An arm's electric lead travels in an 8 mm stainless tube that rises and falls 130 mm with the arm. We want a fixed upright that guides this tube through the instrument's deck, keeps spilled liquid out of the mechanism below, and props the deck at this point.

Measure from the top of the mounting plate. The plate is 8 mm thick and has an M12 × 1 hole through it, in line with the tube. The deck is a 3 mm plastic sheet with its underside at 41 mm and a 17.5 mm hole; its share of weight is under 10 N. At the lowest position the tube's bend begins 85 mm above the plate. Side forces from the lead are small. The visible end gets wiped with wet cloths. Volume is 200 a year.

Guide, spill barrier and prop share one axis, so this is a single turned part. Stainless 303 turns well and stands wet wiping.

The lower end is threaded M12 × 1 for the plate, with an undercut, so that the 16 mm shoulder seats flat and holds the post upright. An 8.5 mm bore runs through, leaving 0.25 mm round the tube: free to slide, yet guided over the full 92 mm.

A collar 21 mm across and 4 high has its top at 41 mm. It is wider than the deck's 17.5 mm hole, so the sheet rests on it while the 16 mm post passes through. The post ends at 84 mm, 1 mm below the tube's bend at its lowest. That puts the mouth 40 mm above the deck, out of reach of a spill running over it. The top edge has a 0.8 mm chamfer.

The deck's hole leaves a gap of 0.75 mm round the post, and a sheet that lies dry on the collar would let liquid seep through it to the mechanism. So the assembly drawing calls for a bead of neutral-cure silicone, about 3 mm wide, that fills this gap all round once the deck is on. If the hole sits off centre, the gap grows to 1.5 mm at most on one side; the bead still covers it, and the collar still backs it from below. The bead cures for a day before the deck gets wet. To take the deck off, it is cut through with a knife, and afterwards laid anew.

The model, in FreeCAD:

```python
"""Cable post. Its collar carries the deck, whose top is STEP_Z, and backs the silicone bead that seals the deck's hole. The mounting plate's top, from which the brief measures, lies at z = 260."""

import FreeCAD as App
import Part
from FreeCAD import Vector

UP = Vector(0, 0, 1)
DECK_WALL = 3
STEP_Z = 304
LOOP_D = 8
CABLE_POST_D, CABLE_POST_TOP = 16, 344
PLATE_T = 8
ARM_PLATE_Z = 252
ARM_PLATE_TOP = ARM_PLATE_Z + PLATE_T


def turned(profile):
    """Revolves (radius, z) corners about an upright axis."""
    points = [Vector(r, 0, z) for r, z in profile]
    face = Part.Face(Part.makePolygon(points + points[:1]))
    return face.revolve(Vector(0, 0, 0), UP, 360)


r, bore, collar = CABLE_POST_D / 2, LOOP_D / 2 + 0.25, STEP_Z - DECK_WALL
result = turned([
    (bore, ARM_PLATE_Z), (6 - 0.7, ARM_PLATE_Z), (6, ARM_PLATE_Z + 0.7), (6, ARM_PLATE_TOP - 2),
    (5.3, ARM_PLATE_TOP - 2), (5.3, ARM_PLATE_TOP), (r, ARM_PLATE_TOP), (r, collar - 4),
    (r + 2.5, collar - 4), (r + 2.5, collar), (r, collar),
    (r, CABLE_POST_TOP - 0.8), (r - 0.8, CABLE_POST_TOP), (bore, CABLE_POST_TOP),
])
Part.show(result)
```
